The gripper's jaws slide on offset tracks, yet its fingers must meet in the middle. Design the piece that bridges the offset; there are two per gripper, 800 a year. Datum: x from the grip face, y from the grip's centre line, mm. Above is the jaw's seat, 23×8, centred at (0, -20.5), with M4 threads at (±7, -20.5) and 6 mm sleeves standing 2.5 out. Below hangs the finger's post, its end covering x 11 to 33 and y ±12, less 2 mm at 45 degrees off each corner, with M4 threads at (22, ±6) and the same sleeves. The opposite finger is this one turned half round, and the two must clear when the grip faces touch. The body's guard is 1.5 above the jaw's seat. The grip pushes the post outwards with 100 N, 68.5 below its upper end, or 325 N in a crash. Users handle it, indoors.

The foot moves with the jaw, so it should be light: 6061, milled from both sides, tumbled and anodised.

In plan it runs diagonally. Its inner edge follows the line y = x - 1, and the opposite foot's edge follows y = x + 1, so they pass 1.4 mm apart when shut. A square foot wide enough for both seats would hit its twin.

The thickness of 11 mm comes from the screws. Each M4 head is sunk 4.5 mm on one side and a sleeve sits 2.6 mm deep on the other, which leaves 3.9 mm of metal between them. The post's screws go in from the jaw's side, so the finger is built first and then bolted on from below. In a crash the offset twists the joint with 325 N x 20.5 mm = 6.7 N m, and the two jaw sleeves, 14 mm apart, can take it as 476 N each. The lower edges are chamfered 2.5 mm except at the post's seat, which stays square.

The part in CadQuery (millimetres):

```python
"""Finger foot."""

import math
import cadquery as cq

DEPTH = 66
LEAD = 0.3  # lead-in of bores
FOOT_T = 11
POST_IN, POST_T, FINGER_W, FINGER_EDGE = 11, 22, 24, 2
LAP_X, POST_OUT = POST_IN + POST_T / 2, POST_IN + POST_T
FOOT_TOE, FOOT_HEEL, FOOT_HALF_W, FOOT_EDGE, FOOT_R, FOOT_TOP_R = -14, 15, 7.5, 2.5, 4, 5
FOOT_RUN_OUT = 4  # the foot's chamfer ends this far from the post's corners
POST_SCREW_Y = 6
HEAD_D, HEAD_DEEP = 7.5, 4.5  # counterbore of the M4 screws
SLEEVE_D = 6
SLEEVE_SEAT = 2.6
TRACK_Y = 20.5
JAW_SCREW_X = 7
CLEARANCE = {2: 2.2, 2.5: 2.7, 3: 3.4, 4: 4.5, 5: 5.5, 6: 6.6}


def polar(radius, angle, centre=(0, 0)):
    return centre[0] + radius * math.cos(math.radians(angle)), centre[1] + radius * math.sin(math.radians(angle))


JAW_SCREWS = [(-JAW_SCREW_X, -TRACK_Y), (JAW_SCREW_X, -TRACK_Y)]
POST_SCREWS = [(LAP_X, -POST_SCREW_Y), (LAP_X, POST_SCREW_Y)]

FOOT_FRONT = -TRACK_Y - FOOT_HALF_W
FOOT_CORNERS = [(POST_IN + FINGER_EDGE, FINGER_W / 2), (FOOT_TOE, FINGER_W / 2 - POST_IN - FINGER_EDGE + FOOT_TOE), (FOOT_TOE, FOOT_FRONT),
                (FOOT_HEEL, FOOT_FRONT), (POST_OUT, FINGER_EDGE - FINGER_W / 2), (POST_OUT, FINGER_W / 2 - FINGER_EDGE), (POST_OUT - FINGER_EDGE, FINGER_W / 2)]
FOOT_EDGE_ENDS = [polar(FOOT_RUN_OUT, 225, (POST_IN, FINGER_W / 2 - FINGER_EDGE)), polar(FOOT_RUN_OUT, 225, (POST_OUT - FINGER_EDGE, -FINGER_W / 2))]
FOOT_CUTTER_OFF = 1  # how far outside the foot the chamfer's cone runs out

blank = (
    cq.Workplane("XY")
    .polyline(FOOT_CORNERS).close()
    .extrude(FOOT_T)
    .edges("|Z and (<X or <Y)").fillet(FOOT_R)
)

(ax, ay), (bx, by) = FOOT_EDGE_ENDS
a, b = polar(FOOT_CUTTER_OFF, 135, (ax, ay)), polar(FOOT_CUTTER_OFF, -45, (bx, by))
pad = (
    cq.Workplane("XY")
    .polyline([a, polar(12, -45, a), polar(12, 135, b), b, polar(20, 45, b), polar(30, 45, a)]).close()
    .extrude(FOOT_EDGE)
    .intersect(blank)
)
cone = cq.Solid.makeCone(FOOT_EDGE + FOOT_CUTTER_OFF, 0, FOOT_EDGE + FOOT_CUTTER_OFF)
run_outs = cq.Workplane("XY").pushPoints([a, b]).eachpoint(lambda loc: cone.moved(loc))

# what the rounding takes off the upper edge of the post's end, seen along y
rounding_x, rounding_z = POST_OUT - FOOT_TOP_R, FOOT_T - FOOT_TOP_R
rounded_edge = (
    cq.Workplane("XZ")
    .moveTo(rounding_x, FOOT_T)
    .threePointArc(polar(FOOT_TOP_R, 45, (rounding_x, rounding_z)), (POST_OUT, rounding_z))
    .lineTo(POST_OUT + 1, rounding_z)
    .lineTo(POST_OUT + 1, FOOT_T + 1)
    .lineTo(rounding_x, FOOT_T + 1)
    .close()
    .extrude(DEPTH, both=True)
)

foot = (
    blank.faces("<Z").edges().chamfer(FOOT_EDGE)
    .union(pad)  # the post's seat keeps its square edge
    .cut(run_outs)
    .cut(rounded_edge)
)

# screw holes, with the sleeve seats of the jaw and the screw heads of the post on top
foot = (
    foot.copyWorkplane(cq.Workplane("XY", origin=(0, 0, FOOT_T)))
    .pushPoints(JAW_SCREWS).cboreHole(CLEARANCE[4], SLEEVE_D, SLEEVE_SEAT)
    .pushPoints(POST_SCREWS).cboreHole(CLEARANCE[4], HEAD_D, HEAD_DEEP)
)
foot = foot.faces(">Z").edges("%CIRCLE").filter(lambda e: e.IsClosed()).chamfer(LEAD)

# sleeve seats of the post and screw heads of the jaw, from below
foot = foot.copyWorkplane(cq.Workplane("XY")).pushPoints(POST_SCREWS).circle(SLEEVE_D / 2).cutBlind(SLEEVE_SEAT)
foot = foot.faces("<Z").edges("%CIRCLE").filter(lambda e: abs(e.radius() - SLEEVE_D / 2) < 1e-4).chamfer(LEAD)
foot = foot.copyWorkplane(cq.Workplane("XY")).pushPoints(JAW_SCREWS).circle(HEAD_D / 2).cutBlind(HEAD_DEEP)

result = foot
```
